The 6,000 small gearboxes built each year save an axle by letting an intermediate gear spin on the output shaft's nylon tail, which is 3.9 mm thick at height 11 and narrows 0.6° a side toward the gearbox's inner face, the datum for heights. Both neighbours turn 11.25 mm ahead of the shaft at module 0.5 and 20°: a driving pinion of 11 teeth, shifted out 0.4 module, from 4.7 to 7.85, and a driven wheel of 31 teeth, shifted in 0.25, from 7.95 to 10.45. The gear turns at 1,220 rpm while the shaft turns at 200 the same way, carries up to 0.016 N m, and has a bearing boss below it at 5.05 and the output gear above it at 11.

At 11.25 mm and module 0.5 each pair has 45 teeth, so this piece has a 34-tooth wheel and a 14-tooth pinion. It is moulded in acetal, which slides well on nylon.

The tail is tapered, so a straight bore would touch at one end and rattle at the other. The bore therefore has the same 0.6° draft and is 0.1 wider all the way along. The wide end has a lead-in.

The pinion is shifted out by 0.25 module, above the 0.18 that 14 teeth need against undercut. Between its tooth roots and the 4 mm bore, 0.95 mm of wall remains. Its teeth carry 0.016 / 0.0035 = 4.6 N.

The gear fills heights 5.15 to 10.9, with 0.1 of play at each end. Its wheel is 2.3 thick and lies wholly within the driving pinion's height.

CAD program (CadQuery, mm):

```python
"""Second gear. Its underside is z = 0, at height 5.15 above the gearbox's inner face; z points up the heights, and both neighbours lie toward -x."""

import math
import cadquery as cq

PIN_DRAFT = 0.6
MODULE, PRESSURE_ANGLE, BACKLASH, DEDENDUM, ROOT_FLARE = 0.5, 20, 0.13, 1.35, 0.1
STAGES = [(9, 23, 0.4), (11, 34, 0.4), (14, 31, 0.25), (12, 33, 0.3)]  # pinion, wheel, profile shift
TOWARD = (0, 0, 180, 0)  # the way from each pinion to its wheel
RUN_PLAY = 0.1
LEAD_IN = 0.3
SECOND_Z = (5.15, 7.45, 10.9)
OUTPUT_Z = (11, 13.6, 13.85)
TAIL_D = 3.9


def polar(r, degrees):
    return r * math.cos(math.radians(degrees)), r * math.sin(math.radians(degrees))


def lead_in(d, z, size=LEAD_IN):
    """What a chamfer takes from the mouth of a hole that runs down from z."""
    return cq.Solid.makeCone(d / 2 + size, d / 2 - 0.1, size + 0.1, cq.Vector(0, 0, z), cq.Vector(0, 0, -1))


def drafted(d, length, z):
    """A cored hole that is d wide at its root and narrows along its length, down from z."""
    end = d / 2 - length * math.tan(math.radians(PIN_DRAFT))
    return cq.Solid.makeCone(d / 2, end, length, cq.Vector(0, 0, z), cq.Vector(0, 0, -1))


def teeth(count, shift, phase):
    """Involute outline with a tooth at the angle phase; pinions under 12 teeth have shortened tips, and the wheels' teeth widen at the root."""
    angle, pitch = math.radians(PRESSURE_ANGLE), MODULE * count / 2
    base, root = pitch * math.cos(angle), pitch - MODULE * (DEDENDUM - shift)
    tip = pitch + MODULE * ((0.9 if count < 12 else 1) + shift)
    thick = MODULE * (math.pi / 2 + 2 * shift * math.tan(angle)) - BACKLASH / 2
    involute = lambda a: math.tan(a) - a
    half = lambda r: math.degrees(thick / (2 * pitch) + involute(angle) - involute(math.acos(min(base / r, 1))))
    start = max(base, root)
    middle = (start + tip) / 2
    foot = half(start) + (math.degrees(ROOT_FLARE / root) if shift < 0 and root < base else 0)
    step = 360 / count
    outline = cq.Workplane("XY").moveTo(*polar(root, phase - foot))
    for k in range(count):
        at = phase + k * step
        if root < base:
            outline = outline.lineTo(*polar(base, at - half(base)))
        outline = (
            outline.threePointArc(polar(middle, at - half(middle)), polar(tip, at - half(tip)))
            .threePointArc(polar(tip, at), polar(tip, at + half(tip)))
            .threePointArc(polar(middle, at + half(middle)), polar(start, at + half(start)))
        )
        if root < base:
            outline = outline.lineTo(*polar(root, at + foot))
        outline = outline.threePointArc(polar(root, at + step / 2), polar(root, at + step - foot))
    return outline.close()


def driven_teeth(stage):
    _, count, shift = STAGES[stage]
    return teeth(count, -shift, TOWARD[stage] + 180 + 180 / count)


def driving_teeth(stage):
    count, _, shift = STAGES[stage]
    return teeth(count, shift, TOWARD[stage])


stage = 1
levels = SECOND_Z

height, bore = levels[2] - levels[0], TAIL_D + RUN_PLAY
result = (
    driven_teeth(stage)
    .extrude(levels[1] - levels[0])
    .union(driving_teeth(stage + 1).extrude(height))
    .cut(cq.Workplane(obj=drafted(bore, OUTPUT_Z[0], OUTPUT_Z[0] - levels[0])))
    .cut(cq.Workplane(obj=lead_in(bore, height)))
)
```
